Needed: the tube that takes a drink from a hose behind a wall to a cup in front of it. Six stand side by side, 13 mm apart, in each tea kiosk, which makes 600 a year.

Take the wall's front face and the tube's level centre line as datum. The wall is 2 mm thick. A block on its front, 18 mm deep, holds the tube in an 8.2 mm bore by a screw from above. The cup's centre is 96 mm out, in line with the middle of the six, its mouth is 82 mm wide, and its rim 76 mm below the centre line; the cup slides in from the side. Behind the wall a silicone hose of 7 mm bore pushes on, and an ear clamp holds it. It carries tea, milk or water at up to 95 °C, at 1 bar, and is rinsed with water.

The bore and hose settle the outside at 8 mm, which stretches the hose by 1 mm for grip. I choose 304 tube with a 1 mm wall: it suits hot water and milk, and stands up to the screw's point. The bore inside is 6 mm.

One bend does the job. The tube runs level as far out as the cup's centre and turns straight down. A centre line radius of 24 mm is three diameters, an easy bend without a mandrel. It starts 72 mm from the wall, well clear of the block.

The outlet ends 50 mm below the centre line. That leaves 26 mm over the rim for the cup to slide in, and a 26 mm straight end that aims the stream. Behind the wall's front the tail is 25 mm long, so the hose grips 23 mm.

The level run keeps some drink after a pour, so it relies on the rinse. All six are the same piece. The outer two pour 32.5 mm to the side of the cup's centre, so with the 6 mm bore the stream reaches 35.5 mm, inside the mouth's 41 mm.

The part in CadQuery (millimetres):

```python
"""Spout."""

import cadquery as cq

ARM_AT = cq.Vector(170, -10, 340)
PARTITION_X = -448
SPOUT_D = 8
SPOUT_R = 24
SPOUT_DROP = 50
SPOUT_TAIL = 25
FOREARM = 280
FLANGE_REACH = 72
TOOL_REACH = 170

CUP_X = ARM_AT.x - FOREARM - FLANGE_REACH - TOOL_REACH

SPOUT_REACH = CUP_X - PARTITION_X


def make_spout():
    """x = 0 is the partition's face."""
    path = (
        cq.Workplane("XZ")
        .moveTo(-SPOUT_TAIL, 0)
        .lineTo(SPOUT_REACH - SPOUT_R, 0)
        .tangentArcPoint((SPOUT_REACH, -SPOUT_R), relative=False)
        .lineTo(SPOUT_REACH, -SPOUT_DROP)
        .wire()
    )
    return (
        cq.Workplane("YZ", origin=(-SPOUT_TAIL, 0, 0))
        .circle(SPOUT_D / 2)
        .circle((SPOUT_D - 2) / 2)
        .sweep(path)
    )


result = make_spout()
```
